Seen from above through a toy's clear cover, this cog should be the most striking of a row, and a child must notice that it turns. It runs at about 90 rpm on a fixed plastic stub, 3 mm across, which rises from a shoulder at −0.1 mm to 3.5 mm. On the same scale of heights, a deck lies at −1.3 mm and a fin of the cover at 4 mm. An 8-tooth pinion, module 1 and 20°, drives it at 333 rpm from 19 mm ahead, with teeth from 0 to 3.7 mm; a 22-tooth cog, 26 mm behind, is driven on, with teeth from 0 to 3.2 mm. If the row jams, a tooth sees about 12.5 N. It is slipped on by hand, 100,000 times a year.

The two centre distances leave a pitch radius of 15 mm, so 30 teeth, 32 mm over the tips. I mould it in green acetal: the colour needs no paint, and acetal slides well on a plastic stub.

A smooth disc would hardly show that it turns. Six round windows, 5.2 mm across, make the motion plain. They sit midway between hub and rim, with about 2.2 mm of web on either side.

The toothed rim is 3.2 mm wide, like the next cog's. Inside it the web is sunk to 1.5 mm, close to the 1.35 mm of rim behind the tooth roots, so the cog cools evenly and stays flat.

The hub, 5.6 mm across, stands 3.7 mm high. It gives the 3.2 mm bore more length against tilting, and, with the cog down on the shoulder, its top lies 0.4 mm under the fin, which keeps the cog on its stub without a screw or clip.

The part in FreeCAD (millimetres):

```python
"""Large cog."""

import math
import FreeCAD as App
import Part
from FreeCAD import Vector

WALL = 1.5
PLAY, LEAD_IN = 0.2, 0.3
LARGE_COG = (1, 30, 0, 20)
BACKLASH = 0.18  # in modules, off each wheel
COG_W = 3.2


def pitch_r(gear):
    return gear[0] * gear[1] / 2


COG_STUB = 3
COG_HUB = 5.6
COG_HUB_L = 3.7


def tan(degrees):
    return math.tan(math.radians(degrees))


def polar(r, degrees):
    return Vector(r * math.cos(math.radians(degrees)), r * math.sin(math.radians(degrees)), 0)


def bore(depth, d):
    """A pin hole from its mouth at z = 0, with a lead-in."""
    r = d / 2
    return Part.makeCylinder(r, depth).fuse(Part.makeCone(r + LEAD_IN, r, LEAD_IN))


def pitch_half(gear):
    """Half the angle, in radians, that a tooth takes at the pitch circle."""
    _, teeth, shift, pressure = gear
    return (math.pi / 2 + 2 * shift * tan(pressure) - BACKLASH) / teeth


def base_r(gear):
    return polar(pitch_r(gear), gear[3]).x


def half_tooth(gear, radius):
    """Half the angle, in degrees, that an involute tooth takes at a radius."""
    def rolled(r):
        a = math.acos(min(base_r(gear) / r, 1))
        return math.tan(a) - a

    return math.degrees(pitch_half(gear) + rolled(pitch_r(gear)) - rolled(radius))


def toothed(teeth, root, flank):
    """A ring of teeth, one of them on +x; flank gives radius and half angle at the foot, middle and tip of the involute."""
    edges = []
    start, foot = flank[0]
    following = 360 / teeth - foot
    for k in range(teeth):
        turn = 360 * k / teeth
        up = [polar(radius, turn - a) for radius, a in flank]
        down = [polar(radius, turn + a) for radius, a in reversed(flank)]
        gap = [down[-1], polar(root, turn + foot), polar(root, turn + following), polar(start, turn + following)]
        edges.append(Part.Arc(*up).toShape())
        edges.append(Part.makeLine(up[-1], down[0]))
        edges.append(Part.Arc(*down).toShape())
        edges += [Part.makeLine(a, b) for a, b in zip(gap, gap[1:])]
    return Part.Wire(edges)


def spur_outline(gear):
    m, teeth, shift, _ = gear
    tip, root = pitch_r(gear) + m * (1 + shift / 3), pitch_r(gear) - m * (1.25 - shift)
    start = max(base_r(gear), root)
    return Part.Face(toothed(teeth, root, [(radius, half_tooth(gear, radius)) for radius in (start, (start + tip) / 2, tip)]))


gear = LARGE_COG

inner = pitch_r(gear) - 2.6
part = spur_outline(gear).extrude(Vector(0, 0, COG_W))
part = part.cut(Part.makeCylinder(inner, COG_W, Vector(0, 0, WALL)))
for k in range(6):
    center = polar((inner + COG_HUB / 2) / 2, 60 * k)
    part = part.cut(Part.makeCylinder(0.27 * (inner - COG_HUB / 2), COG_W + 2, center - Vector(0, 0, 1)))
part = part.fuse(Part.makeCylinder(COG_HUB / 2, COG_HUB_L - WALL, Vector(0, 0, WALL))).removeSplitter()
part = part.cut(bore(COG_HUB_L, COG_STUB + PLAY))

result = part
Part.show(result)
```
